The owner starts a floor-cleaning robot and sends it home with one control that works two push switches, one under each end. Measured from the control's middle and down from the top panel's face, the panel is 2.2 mm thick with a round-ended opening of 43.5 x 20.5 mm, the deck lies at 4.0 mm with a round-ended opening of 37 x 14 mm, and the switch tops stand at 6.1 mm, 11 mm to either side along the length; the switches close after 0.25 mm, must not be pushed beyond 0.55 mm, and spring back by themselves. Between panel and deck, 11.5 to 16.5 mm out from the middle on both long sides, are guide channels 1.8 mm wide and 1.8 mm high, and 200,000 controls are needed a year for dry indoor use.

One piece that presses either switch is a rocker, so I give it a trunnion on each long side, 1.6 mm across, to lie in the guide channels with 0.1 mm round it. The plate is 43 x 20 mm, which leaves 0.25 mm to the panel all round.

The deck has to stop it before a switch bottoms. Two 3 mm posts reach down through the deck's opening toward the switch tops. The rim's lower edge is 0.9 mm above the deck and its ends are 21.5 mm out. A tilted post pushes with the outer edge of its flat tip, 12.46 mm out, so a post that touched its switch at rest would move it 0.9 × 12.46 / 21.5 = 0.52 mm. That is enough to close it and less than 0.55 mm.

But a finger that presses nearer the middle first sinks the trunnions by their 0.1 mm of play, and the switch would then move 0.1 + 0.8 × 12.46 / 21.5 = 0.56 mm, which is 0.01 mm too far. So I make the posts 4.4 mm long, which ends them 0.1 mm above the switch tops. The switch then moves 0.46 mm at most. With the trunnions lifted against the panel it still moves 1.0 × 12.46 / 21.5 - 0.2 = 0.38 mm, which closes it.

I mould it in polycarbonate, which is tough enough for such thin trunnions. The top is 1.6 mm thick with a 1.6 mm rim, hollow beneath. The trunnions' axis lies in the plane of the rim's lower edge, so the mould parts there and needs no slides.

The part in CadQuery (millimetres):

```python
"""Button pad. A rocker over two keys, whose springs centre it; its trunnions lie between deck and panel.

z runs up from the floor, with the top panel's face at 81; the control's middle is at x = 0, y = 116, and its length lies along y."""

import cadquery as cq

DRAFT = 0.5
SIDES = (1, -1)  # right, left
TOP = 81  # face of the top panel
DECK = 77
BUTTON_Y = 116
BUTTON_LONG = 43
BUTTON_WIDE = 20
KEY_YS = (105, 127)
ROCKER_Z = 77.9
ROCKER_LIFT = 0.9
BOARD_THICK = 1.6
KEY_BOARD_Z = 69
KEY_HIGH = 4.3
POST_GAP = 0.1  # from the posts to the switch tops, as the trunnions can sink so far

bottom = DECK + ROCKER_LIFT
ceiling = TOP - 1.6
post_end = KEY_BOARD_Z + BOARD_THICK + KEY_HIGH + POST_GAP

keys = (
    cq.Workplane("XY", origin=(0, BUTTON_Y, bottom))
    .slot2D(BUTTON_LONG, BUTTON_WIDE, 90)
    .extrude(TOP - bottom, taper=DRAFT)
    .faces(">Z")
    .edges()
    .chamfer(0.4)
)

hollow = (
    cq.Workplane("XY", origin=(0, BUTTON_Y, bottom))
    .slot2D(BUTTON_LONG - 3.2, BUTTON_WIDE - 3.2, 90)
    .extrude(ceiling - bottom)
)
keys = keys.cut(hollow)

for side in SIDES:
    trunnion = (
        cq.Workplane("YZ", origin=(side * (BUTTON_WIDE / 2 - 1), BUTTON_Y, ROCKER_Z))
        .circle(0.8)
        .extrude(side * 8)
    )
    keys = keys.union(trunnion)

for y in KEY_YS:
    post = (
        cq.Workplane("XY", origin=(0, y, ceiling))
        .circle(1.5)
        .extrude(post_end - ceiling, taper=DRAFT)
    )
    keys = keys.union(post)

result = keys
```
